The hand of a demining robot is a short box round an air cylinder, open in front for the fingers. Its top plate ties the two side cheeks together. Positions count forward from the box's rear face.

- The cheeks are 8 mm thick, with their outer faces 140 mm apart. Each has M3 threads in its top edge, at 14 and 39.
- The cylinder's top is 3 mm below the cheeks' top edges.
- A palm guard stands on the plate's middle line, held from above by two M3 screws at 30 and 41. Nuts underneath would have no room.
- The fingers push each cheek sideways with up to about 300 N, when they hold thin work close to the palm.
- It gets knocked and scraped on stony ground, and must not rust.
- Five a year.

The plate works in tension and compression between the cheeks, and a flat sheet does that with ease. What decides the choice is wear and thread. Stainless 304 can be scraped without losing a coating, and it holds a thread in thin sheet.

It is laser-cut, 3 mm thick. That gives the palm guard's M3 screws six turns of thread in the plate itself. Nothing stands out below, where the cylinder is only 3 mm away.

The plate is 142 mm wide, 1 mm over each cheek, so that it covers their edges even when the box is slightly out of square. It is 48 mm long, which leaves 7 mm ahead of the guard's front screw. Four 3.4 mm clearance holes take the cheeks' screws, two a side and 25 mm apart, so the plate also keeps the cheeks square to the rear face.

The part in OpenSCAD (millimetres):

```openscad
// Gripper top.

$fn = 96;

eps = 0.01;

SIDES = [-1, 1];  // left, right
CLEAR_3 = 3.4;  // clearance hole, to ISO 273
GRIPPER_HALF = 70;
GRIPPER_TOP = 48;
GRIPPER_TOP_T = 3;
CHEEK_T = 8;
CHEEK_TOP_SCREWS = [14, 39];
GUARD_SCREWS = [30, 41];
GUARD_HOLE = 3;
CORNER_R = 2;

CHEEK_Y = GRIPPER_HALF - CHEEK_T / 2;
CHEEK_TOP_SPOTS = [for (x = CHEEK_TOP_SCREWS, side = SIDES) [x, side * CHEEK_Y]];

// A rectangle from corner to corner, with rounded corners.
module oblong(x0, y0, x1, y1, r) {
    translate([x0 + r, y0 + r])
        offset(r = r)
            square([x1 - x0 - 2 * r, y1 - y0 - 2 * r]);
}

// Plain holes through the plate.
module through(d, spots) {
    for (spot = spots)
        translate([spot[0], spot[1], -eps])
            cylinder(d = d, h = GRIPPER_TOP_T + 2 * eps);
}

difference() {
    linear_extrude(GRIPPER_TOP_T)
        oblong(0, -GRIPPER_HALF - 1, GRIPPER_TOP, GRIPPER_HALF + 1, CORNER_R);
    through(CLEAR_3, CHEEK_TOP_SPOTS);
    through(GUARD_HOLE, [for (x = GUARD_SCREWS) [x, 0]]);
}
```
